A stirrer motor stands on a fixed ring by four studs that drop into it, but the motor's own threads don't match them. Design the flange that joins the two; 300 a year.

Measure down from the motor's face. The motor is 54 mm across, with a centring spigot of 21.9 mm diameter and 2 mm length, an 8 mm shaft, and four M4 threads 10 mm deep at a radius of 17 mm, at 60, 150, 240 and 330°. The studs stand at a radius of 18.5 mm, at 15, 105, 195 and 285°. Each has an 8 mm collar, 6 mm high, and above it an M4 end 7.5 mm long. The collars rest on the ring at 19 mm. Screw heads on the ring and a turning sleeve reach up to 15 mm.

The torque is 0.2 N m. Users lift the whole motor by hand, at less than 20 N, before autoclaving the vessel.

Two hole patterns have to meet in one disc. The collars fix its thickness: 19 - 6 = 13 mm. That leaves 2 mm over the ring's screw heads and the sleeve.

The motor is lifted by hand, so the flange is aluminium. It weighs about 23,300 mm³ x 0.0027 = 63 g; steel would add some 120 g. It is turned from bar and drilled in a jig.

The 22 mm bore fits round the spigot with 0.05 mm to spare on each side, which centres the motor, and the shaft passes freely. The outside matches the motor's 54 mm.

Four countersunk M4 x 20 screws come up from below and reach 7 mm into the motor's 10 mm threads. Countersunk heads keep the underside clear. The studs screw into M4 threads 8.5 mm deep, enough for their 7.5 mm ends. These holes stop 3 mm under the motor's face. Each stud carries only 200 / (4 x 18.5) = 2.7 N from the torque.

CAD program (OpenSCAD, mm):

```openscad
// Motor flange. z runs upward: the motor's face is at z = 419, the flange's underside at 406.

$fn = 96;

PILLAR_R = 17;
PILLAR_ANGLES = [60, 150, 240, 330];
PEG_R = 18.5;
PEG_ANGLES = [15, 105, 195, 285];
FLANGE_Z = 406;
MOTOR_Z = 419;
eps = 0.01;

module polar(r, angles) {
    for (a = angles)
        rotate([0, 0, a]) translate([r, 0, 0]) children();
}

module rod(d, z0, z1) {
    translate([0, 0, z0]) cylinder(d = d, h = z1 - z0);
}

// Revolves (diameter, z) corners, closed along the axis.
module turned(profile) {
    rotate_extrude()
        polygon([
            [0, profile[0][1]],
            for (p = profile) [p[0] / 2, p[1]],
            [0, profile[len(profile) - 1][1]]
        ]);
}

// A hole drilled upwards from z = 0, with an optional tap or countersink.
module hole(d, depth, tap = 0, tap_depth = 0, countersink = 0) {
    rod(d, -eps, depth);
    if (tap > 0)
        rod(tap, -eps, tap_depth);
    if (countersink > 0)
        translate([0, 0, -eps])
            cylinder(r1 = countersink / 2 + eps, r2 = 0, h = countersink / 2 + eps);
}

difference() {
    turned([[53, FLANGE_Z], [54, FLANGE_Z + 0.5], [54, MOTOR_Z]]);
    rod(22, FLANGE_Z - eps, MOTOR_Z + eps);
    translate([0, 0, FLANGE_Z]) {
        polar(PEG_R, PEG_ANGLES) hole(3.3, 10, tap = 4, tap_depth = 8.5);
        polar(PILLAR_R, PILLAR_ANGLES) hole(4.3, 15, countersink = 9);
    }
}
```
